A palletizer's elbow joint needs a body for its drive, with a side branch for the next piece, bearing 450 N m of torque and 580 N m of tilt. From the crossing of joint axis z and branch axis x: a reducer flange of 134 mm seats at z -73 on twelve M5 (circle 123), its 112 mm spigot reaching -40; a 108 mm stator lies from -37 to -9, a 37 x 7 bearing from -3 with a plate on three M3 (circle 47), and a 96 mm brake at 7 on three M4 (circle 84). A cap with a 137.5 mm spigot closes z 85, held at 78 by three radial 4.2 mm tapping screws; a 116 mm spigot enters the branch 18 mm deep at x 125, held at x 116 by twelve radial M5 and two 6 mm dowels. Parts turn beyond z -90. Three 3.5 mm motor wires pass to the brake's side, and three cables of up to 5 mm from there to the branch. 120 a year.

Two crossing cylinders with large hollows would waste most of a solid block, and 120 a year won't pay for a die. So I sand cast it in A356 and machine only the seats.

The body is 150 mm across and the branch 134 mm. The front ends at z -89, 1 mm clear of the turning parts. The reducer, stator and bearing bores step down from the front, so one clamping keeps them in line. A 10 mm wall between motor and brake holds the bearing, and three 5.5 mm holes take the motor wires.

An 82 mm cored way runs through the branch and opens into the room under the cap for the cables. It stops 6 mm short of the reducer's bore.

The weakest ring is the branch's socket, 134 mm outside and 116 inside. Tilt and torque both bend it, at right angles to each other: together they make 734 N m and 7.1 N/mm², about 9 after the screw holes, which cast aluminium bears easily. The wall at the cap is 6 mm.

The part in build123d (millimetres):

```python
"""Medium housing."""

import math
from collections import namedtuple
from build123d import *

def polar(radius, angle):
    return radius * math.cos(math.radians(angle)), radius * math.sin(math.radians(angle))


def ring(across, count, z=0, start=0):
    return [(*polar(across / 2, start + 360 * k / count), z) for k in range(count)]


def spaced(count, pitch, about=0):
    return [about + pitch * (k - (count - 1) / 2) for k in range(count)]


PITCH = {3: 0.5, 4: 0.7, 5: 0.8, 6: 1, 8: 1.25, 10: 1.5, 12: 1.75, 16: 2, 20: 2.5}
CLEAR = {3: 3.4, 4: 4.5, 5: 5.5, 6: 6.6, 8: 9, 10: 11, 12: 13.5, 16: 17.5}
LEAD_IN = 0.5
Module = namedtuple("Module", "name d front back cap branch mouth hub lap flange gear output gear_l stator stator_l shaft bearing width brake screw bolt pins count torque peak speed grams")
MEDIUM = Module("Medium", 150, 90, 85, 70, 134, 125, 116, 18, 134, 112, 90, 50, 108, 28, 25, 37, 7, 96, 5, 6, 5, 12, 3.1, 450, 150, (1700, 1100, 300, 1100, 350, 700))
SMALL = Module("Small", 104, 58, 52, 20, 92, 72, 78, 14, 94, 76, 58, 32, 70, 17, 17, 26, 5, 58, 4, 4, 4, 8, 0.7, 108, 180, (480, 300, 80, 320, 95, 200))
HOUSING_WALL = 6
SEAM = 1
SEAM_DOWELS = {"Large": (6, 20), "Medium": (6, 20), "Small": (5, 12)}
PHASE_HOLE = 5.5
PHASE_PITCH = 9
PHASE_AT = -100
RING_T = 4
RIGHT, LEFT, BACK, FRONT, UP, DOWN = (Vector(v) for v in ((1, 0, 0), (-1, 0, 0), (0, 1, 0), (0, -1, 0), (0, 0, 1), (0, 0, -1)))
PLAN = Plane.XY
ELEVATION = Plane.XZ
CUT = Mode.SUBTRACT


def facing(point, way, across=None):
    """The place at a point whose z axis looks that way."""
    return Plane(point, x_dir=across, z_dir=way).location


def outline(corners, plane=PLAN):
    """A sketch through corners (u, v) or (u, v, radius)."""
    with BuildSketch(plane) as sketch:
        Polygon(*[c[:2] for c in corners], align=None)
        for u, v, radius in (c for c in corners if len(c) == 3 and c[2]):
            fillet(sketch.vertices().sort_by_distance((u, v, 0))[0], radius)
    return sketch.sketch


def turned(profile, mode=Mode.ADD):
    """Revolves corners (radius, z) about the z axis."""
    revolve(outline(profile, ELEVATION), Axis.Z, mode=mode)


def stepped(*steps, bore=0, mode=Mode.ADD):
    """A round body from (diameter, from z, to z) steps that follow each other."""
    turned([(bore / 2, steps[0][1]), *((d / 2, z) for d, *ends in steps for z in ends), (bore / 2, steps[-1][2])], mode)


def pegs(d, points, way, length, mode=Mode.ADD):
    with Locations(*[facing(p, way) for p in points]):
        Cylinder(d / 2, length, align=(Align.CENTER, Align.CENTER, Align.MIN), mode=mode)


def holes(d, points, way, depth):
    """Holes into the face that looks that way."""
    pegs(d, points, -Vector(way), depth, CUT)


def tapped(d, points, way, depth):
    """Blind threads, drilled three pitches deeper."""
    holes(d, points, way, depth)
    holes(round(d - PITCH[d], 1), points, way, depth + 3 * PITCH[d])


def lead_in(d, point, way):
    """Chamfers the mouth of a bore."""
    with Locations(facing(point, -Vector(way))):
        Cone(d / 2 + LEAD_IN, d / 2, LEAD_IN, align=(Align.CENTER, Align.CENTER, Align.MIN), mode=CUT)


Stack = namedtuple("Stack", "face flange shoulder gear stator stator_end wall back_wall brake_end encoder driver end")


def stack(m):
    """Where the parts of a module lie along its axis."""
    face, gear = -m.front, m.gear_l - m.front
    wall = gear + m.stator_l + 9
    back_wall = wall + m.width + 3
    brake_end = back_wall + round(0.22 * m.brake)
    return Stack(face, face + m.screw + 2, face + 3 * m.screw + 2, gear, gear + 3, wall - 6, wall, back_wall, brake_end, brake_end + 2, brake_end + 8, brake_end + 2 + RING_T)


def gear_screws(m, z):
    return ring((m.flange + m.gear) / 2, m.count, z, 180 / m.count)


def brake_screws(m, z):
    return ring(m.brake - 12, 3, z)


def retainer_screws(m, z):
    return ring(m.bearing + 10, 3, z, 60)


def radial(across, count, z, start=0):
    """Points round the z axis, each with its way outward."""
    return [(Vector(x, y, z), Vector(x, y).normalized()) for x, y, _ in ring(across, count, start=start)]


def pin_spots(m, across, z):
    return radial(across, m.count, z, 180 / m.count)


def cap_spots(m):
    return radial(m.d, 3, m.back - 7, 60)


def phase_holes(m, z):
    radius = (m.brake + m.stator) / 4
    return [(*polar(radius, angle), z) for angle in spaced(3, math.degrees(PHASE_PITCH / radius), PHASE_AT)]


def branch_place(m):
    """The mouth of the branch, its z axis pointing in."""
    return facing((m.mouth, 0, 0), LEFT, BACK)


def housing_body(m):
    with BuildPart() as body:
        stepped((m.d, SEAM - m.front, m.back))
        pegs(m.branch, [(0, 0, 0)], RIGHT, m.mouth)
        fillet([e for e in body.edges() if e.geom_type not in (GeomType.LINE, GeomType.CIRCLE)], 4)
    return body.part


def cable_way(m, end, mode):
    """The cored way through the branch, with its window into the room under the cap."""
    radius, floor = round(0.35 * m.hub), stack(m).back_wall + 3
    pegs(2 * radius, [(m.gear / 2 + 6, 0, 0)], RIGHT, end - m.gear / 2 - 6, mode)
    with BuildSketch(Plane.YZ) as window:
        Circle(radius)
        split(bisect_by=Plane.XZ.offset(-floor), keep=Keep.BOTTOM)
    extrude(window.sketch, end, dir=RIGHT, mode=mode)


def female_end(m, z, place=Location()):
    for d, spots in ((m.pins + 0.2, pin_spots(m, m.branch, z + m.lap / 2)), (SEAM_DOWELS[m.name][0], radial(m.branch, 2, z + m.lap / 2))):
        for at, way in spots:
            holes(d, [(place * Pos(at)).position], (Rot(place.orientation) * Pos(way)).position, m.branch / 2 - m.hub / 2 + 1)


m = MEDIUM

z, room = stack(m), m.d - 2 * HOUSING_WALL
with BuildPart() as housing:
    add(housing_body(m))
    stepped((m.flange + 0.4, z.face, z.shoulder), (m.gear + 0.08, z.shoulder, z.gear + 1), (m.stator + 0.06, z.gear + 1, z.stator_end), (m.stator - 10, z.stator_end, z.wall),
            (m.bearing - 0.012, z.wall, z.wall + m.width), (m.bearing - 3, z.wall + m.width, z.back_wall), (room, z.back_wall, m.back), mode=CUT)
    for d, mouth in ((m.gear + 0.08, z.shoulder), (m.stator + 0.06, z.gear + 1), (m.bearing - 0.012, z.wall)):
        lead_in(d, (0, 0, mouth), DOWN)
    holes(m.hub + 0.06, [(m.mouth, 0, 0)], RIGHT, m.lap)
    lead_in(m.hub + 0.06, (m.mouth, 0, 0), RIGHT)
    cable_way(m, m.mouth, CUT)
    tapped(m.screw, gear_screws(m, z.shoulder), DOWN, 2 * m.screw + 3)
    holes(3 if m is SMALL else 4, brake_screws(m, z.back_wall), UP, z.back_wall - z.wall)
    holes(PHASE_HOLE, phase_holes(m, z.back_wall), UP, z.back_wall - z.stator_end)
    holes(3, retainer_screws(m, z.wall), DOWN, z.back_wall - z.wall)
    female_end(m, 0, branch_place(m))
    for at, way in cap_spots(m):
        holes(CLEAR[4], [at], way, HOUSING_WALL + 1)

result = housing.part
```
